- Pressed by the thumb to throw off a pipette's tip; travel 9 mm.
- Datum: a ledge in the handle that must halt the button at the end of its travel. Heights are for the button at rest.
- It is fixed for good on a 3 mm steel pushrod with a knurled end, 18.5 mm behind the plunger axis, whose top is at 28.5 mm.
- A return spring, 4.4 mm outside, presses up on it at 21.5 mm with 2.6 to 4.6 N.
- Its guide is a pocket from 12.6 to 23.7 mm behind the axis, 15.4 mm wide in front and rounded to 5.7 mm radius at the back. The pocket's rear wall ends at 17.5 mm.
- A lock knob's wings swing to 12.4 mm behind the axis.
- Hard push: 35 N. Wiped with isopropanol.
- 30,000 needed yearly.

A permanent press fit and alcohol wipes decide the material. Acetal bears the lasting stress without cracking, and it slides well in the handle. It is injection moulded.

The outside copies the pocket with about 0.2 mm of play, so the button can't turn. Its front is flat, 13 mm behind the axis, and clears the knob's wings.

The skirt's foot stands 9 mm above the ledge at rest. The skirt therefore ends the travel itself, and there a hard push goes into the handle. The top is 31.5 mm above the ledge in front and slopes back at 12° under the thumb. Pressed fully, it is still above the pocket's rear wall.

The inside is cored to walls of about 1.2 mm. A central post comes down to 21.5 mm, where its end, about 4.9 mm across, seats the spring. Its hole is 2.96 mm, 0.04 mm tight on the pushrod, and 7 mm deep. The upper edges are rounded 0.8 mm.

The part in FreeCAD (millimetres):

```python
"""Ejector button. z points up, with the handle's ledge at z = 77; x = 0 is the plunger axis, and the button lies behind it, toward -x. Acetal bears the press fit on the pushrod's knurl, and alcohol doesn't crack it."""

import math
import FreeCAD as App
import Part
from FreeCAD import Vector

DRAFT = math.tan(math.radians(0.6))
EJECT = 9
NOSE_R = 12
BACK_R = 6
BACK_X = -18
BACK_TAPER = 0.017
BUTTON_WALL, LEDGE_Z = 1.6, 77
PUSHROD_X, PUSHROD_D, PUSHROD_Z, PUSHROD_L = -18.5, 3, -4.5, 110
HUB_Z = 98.5
THUMB_X, THUMB_TOP, THUMB_SLOPE = -13, 108.5, 12


def polar(r, degrees):
    return r * math.cos(math.radians(degrees)), r * math.sin(math.radians(degrees))


def egg(z, nose, back):
    """The handle's outline at z: a round nose and a round back, joined by flat flanks."""
    flank = 90 + math.degrees(math.asin((nose - back) / -BACK_X))
    (nx, ny), (bx, by) = polar(nose, flank), polar(back, flank)
    n1, n2 = Vector(nx, -ny, z), Vector(nx, ny, z)
    b1, b2 = Vector(BACK_X + bx, by, z), Vector(BACK_X + bx, -by, z)
    return Part.Wire([
        Part.Arc(n1, Vector(nose, 0, z), n2).toShape(),
        Part.LineSegment(n2, b1).toShape(),
        Part.Arc(b1, Vector(BACK_X - back, 0, z), b2).toShape(),
        Part.LineSegment(b2, n1).toShape(),
    ])


def behind(point, normal):
    """A block that fills the space behind a plane."""
    block = Part.makeBox(60, 60, 60, Vector(-30, -30, -60))
    block.Placement = App.Placement(point, App.Rotation(Vector(0, 0, 1), normal))
    return block


def thumb_block(inset):
    """The ejector button's outside, or its inside inset by the wall."""
    foot = LEDGE_Z + EJECT
    nose = NOSE_R + DRAFT * LEDGE_Z - BUTTON_WALL - 0.2 - inset
    back = BACK_R + BACK_TAPER * LEDGE_Z - BUTTON_WALL - 0.2 - inset
    block = Part.makeLoft([egg(foot, nose, back), egg(foot + 25, nose - 0.25, back - 0.25)], True, True)
    block = block.common(behind(Vector(THUMB_X - inset, 0, foot), Vector(1, 0, DRAFT)))
    thumb_normal = Vector(-math.tan(math.radians(THUMB_SLOPE)), 0, 1)
    block = block.common(behind(Vector(THUMB_X, 0, THUMB_TOP - inset), thumb_normal))
    if not inset:
        top = max(block.Faces, key=lambda f: f.CenterOfMass.z)
        block = block.makeFillet(0.8, top.Edges)
    return block


hub_base = Vector(PUSHROD_X, 0, HUB_Z)
hub = Part.makeCone(2.45, 2.6, THUMB_TOP - HUB_Z, hub_base)
hub = hub.cut(Part.makeCylinder(PUSHROD_D / 2 - 0.02, PUSHROD_Z + PUSHROD_L - HUB_Z, hub_base))

# The hollow leaves the hub standing
hollow = thumb_block(1.2).cut(hub)
result = thumb_block(0).cut(hollow).removeSplitter()
Part.show(result)
```
